- Lets a thin plastic cover be screwed on from behind, with nothing to see outside.
- The cover is vacuum-formed ABS, 2.5 mm thick, with a flat inner face.
- A steel wall stands 22.5 mm behind that face and parallel to it. The boss must just reach it.
- An M4 screw comes through a 4.5 mm hole in the wall and reaches 8 mm beyond it.
- At some places the boss passes a 16 mm hole in a bracket that lies on the wall.
- It holds against a hand's tug of about 50 N, and is unscrewed now and then for service.
- Six a robot, 300 a year.

A formed cover can't have bosses of its own, so this one is glued to its inside. I make it of ABS like the cover, because one solvent glue then bonds both. At 300 a year it is turned from bar and needs no mould.

The glued end is a foot of 24 mm diameter and 2 mm thickness. It has four times the area of the 12 mm stem, so a 50 N tug pulls at only 0.11 MPa and hardly marks the cover.

The stem's 12 mm leave 2 mm all round in the bracket's hole, so it goes in without touching. The screw's hole in the wall is tighter: it allows a boss only 0.25 mm off its place, so the bosses must be glued in with a jig. At 22.5 mm overall the boss meets the steel wall, so tightening the screw can't draw the cover in.

The M4 thread is 13 mm deep for 8 mm of screw. The last 9.5 mm stay solid, so a screw that is too long can't come out through the cover's face.

CAD program (CadQuery, mm):

```python
"""Cover boss."""

import cadquery as cq

FORM_WALL = 2.5
COVER_H = 10
LINER_H = 19
LINER_T = 2
CHANNEL_T = 2
WEB = LINER_T - LINER_H  # the steel wall's far face, from the cover's rim
BOSS_D, BOSS_FOOT_D, BOSS_FOOT_T, BOSS_THREAD, BOSS_CHAMFER = 12, 24, 2, 13, 0.5
BOSS_L = COVER_H - FORM_WALL - WEB - CHANNEL_T

result = (
    cq.Workplane("XY")
    .circle(BOSS_FOOT_D / 2)
    .extrude(BOSS_FOOT_T)
    .faces(">Z")
    .workplane()
    .circle(BOSS_D / 2)
    .extrude(BOSS_L - BOSS_FOOT_T)
    .faces(">Z")
    .edges()
    .chamfer(BOSS_CHAMFER)
    .faces(">Z")
    .workplane()
    .hole(4, BOSS_THREAD)
)
```
